We need the joint between a stand's horizontal arm and the pelvis of a life-size figure, made so that the figure can be unbolted. The arm is a 30 mm square steel tube that ends square on the joint's centre, which is the datum. The pelvis is an aluminium beam, 40 mm high, with a flat rear face and four M6 threads, 12 mm deep, at 26 mm to each side and 11 mm above and below the centre. Over the beam lies the plate that carries the trunk's muscles, which turns with the waist by 15° to each side: its underside is 22 mm above the centre, and it reaches 3 mm behind the beam's rear face, or 7 mm when turned. The figure weighs 240 N, and with loaded arms stretched forward it tips away from the arm with about 60 N m. It stands indoors; one joint a year is enough.

The tube has no flange of its own, so I weld a plate across its end: S235 like the tube, 72 × 40 × 6 mm, corners rounded to 4 mm. It is a flat blank with four 6.6 mm holes, and laser cutting makes it in one go.

The threads lie 11 mm outside the tube's flanks. An M6 head, 10 mm across, therefore clears the tube by 6 mm, enough for the weld and a key.

If the figure tips about the beam's lower edge, the upper screws sit 31 mm and the lower ones 9 mm from it. Each upper screw then takes 60,000 × 31 / (2 × (31² + 9²)) = 0.9 kN, and each lower one about 0.26 kN. On one side that is 1.15 kN at 11 mm from the tube, bending a section 40 mm wide and 6 mm thick: 53 MPa, well inside S235.

The plate is 40 mm high, level with the beam above and below, which leaves a gap of 2 mm under the muscles' plate. At 44 mm its top edge, 22 mm above the centre, would touch that plate's underside with no gap, and rub or jam as the waist turns; the stress would fall only to 48 MPa.

CAD program (build123d, mm):

```python
"""End plate. Z points up, and Y back along the arm. The joint's centre lies at x = 0, z = 950; the beam's rear face is at y = 64, the tube's end at y = 70."""

from build123d import *

HIP_Z = 950
X = Vector(1, 0, 0)
Y = Vector(0, 1, 0)
CUT = Mode.SUBTRACT


def rod(d, at, along, length, mode=Mode.ADD):
    with Locations(Plane(at, z_dir=along)):
        Cylinder(d / 2, length, align=(Align.CENTER, Align.CENTER, Align.MIN), mode=mode)


def outline(points):
    """A sketch through corners (u, v), or (u, v, radius)."""
    with BuildSketch() as sketch:
        Polygon(*(p[:2] for p in points), align=None)
        for p in points:
            if len(p) == 3:
                fillet(sketch.vertices().sort_by_distance(p[:2])[0], p[2])
    return sketch.sketch


def both(half):
    """The whole of a symmetric run of points, from its half right of the middle."""
    return [(-p[0], *p[1:]) for p in reversed(half) if p[0]] + list(half)


def prism(sketch, along, limits, mode=Mode.ADD):
    """Extrudes a sketch drawn in (y, z) along X, in (x, z) along Y, or in (x, y) along Z."""
    low, high = sorted(limits) if isinstance(limits, tuple) else (-limits, limits)
    plane = Plane.YZ if along == X else Plane.XZ if along == Y else Plane.XY
    extrude(Pos(along * low) * (plane * sketch), amount=high - low, dir=along, mode=mode)


BEAM_Y = (28, 64)
BEAM_HALF = 20  # half the beam's height; the plate ends level with it, 2 mm under the muscles' plate
END_PLATE = 6
END_SCREWS = [(x, HIP_Z + z) for x in (-26, 26) for z in (-11, 11)]
ARM_END = BEAM_Y[1] + END_PLATE

with BuildPart() as plate:
    prism(outline(both([(36, HIP_Z + BEAM_HALF, 4), (36, HIP_Z - BEAM_HALF, 4)])), Y, (BEAM_Y[1], ARM_END))
    for x, z in END_SCREWS:
        rod(6.6, (x, BEAM_Y[1], z), Y, END_PLATE, CUT)

result = plate.part
```
